People watch the spot of a 7.5 W, 450 nm engraving laser through the front of its head, where the room around the lens is open over a width of 23 mm and a height of 24 mm from the head's lower edge. Something has to close that opening, cut the blue glare and still let the work be seen. It sits in a recess 35 mm wide and 1.5 mm deep with M2.5 threads at ±14.5 mm, 14.5 and 27 mm above the lower edge, below a metal cover that begins at 31.7 mm; 3,000 a year, in smoke and dust, and it will be taken off for cleaning. Over a 4 mm sheet the head's lower edge is set 30 mm above the work, and the spot lies 18.5 mm behind the recess's floor.

Red acrylic absorbs blue light and passes red, so the glow on the work stays visible. I cut the window by laser from 2 mm cast sheet. It is cheap enough to replace when smoke has dulled it.

It is 34.6 mm wide, which leaves 0.2 mm at each side of the recess, and overlaps the opening by 5.8 mm on both sides. It runs from 25 mm below the head's edge to 31.5 mm above it, just under the cover. Four 2.9 mm holes take the M2.5 screws, and the corners are rounded to 0.5 mm.

How much blue light 2 mm of this sheet lets through has to be measured. The window hangs so low to cut the glare from the spot: if it ended 1 mm below the head's edge, 29 mm above the work, anyone who looks at less than about 55° above the work would see the spot bare beneath it. At 25 mm it leaves 5 mm over the work and brings the angle down to about 14°. The head's slide can drop 10 mm below its setting, so the window would land on the sheet first: hold the head while its clamp is loose. Even at this length it guards only the front, so it doesn't replace goggles.

The model, in OpenSCAD:

```openscad
// Shield.

$fn = 96;

M25_CLEAR = 2.9;
FACE_SCREW_X = 14.5;
SHIELD_SCREWS = [14.5, 27];
FACE_W = 34.6;
SHIELD_T = 2;
SHIELD_LOW = -25;  // 5 above the work, to cover the spot
SHIELD_TOP = 31.5;
CORNER_R = 0.5;

eps = 0.01;

module outline(x0, x1, y0, y1, r) {
    offset(r)
        translate([x0 + r, y0 + r])
            square([x1 - x0 - 2 * r, y1 - y0 - 2 * r]);
}

difference() {
    linear_extrude(SHIELD_T)
        outline(-FACE_W / 2, FACE_W / 2, SHIELD_LOW, SHIELD_TOP, CORNER_R);

    for (k = [-1, 1], z = SHIELD_SCREWS)
        translate([k * FACE_SCREW_X, z, -eps])
            cylinder(d = M25_CLEAR, h = SHIELD_T + 2 * eps);
}
```
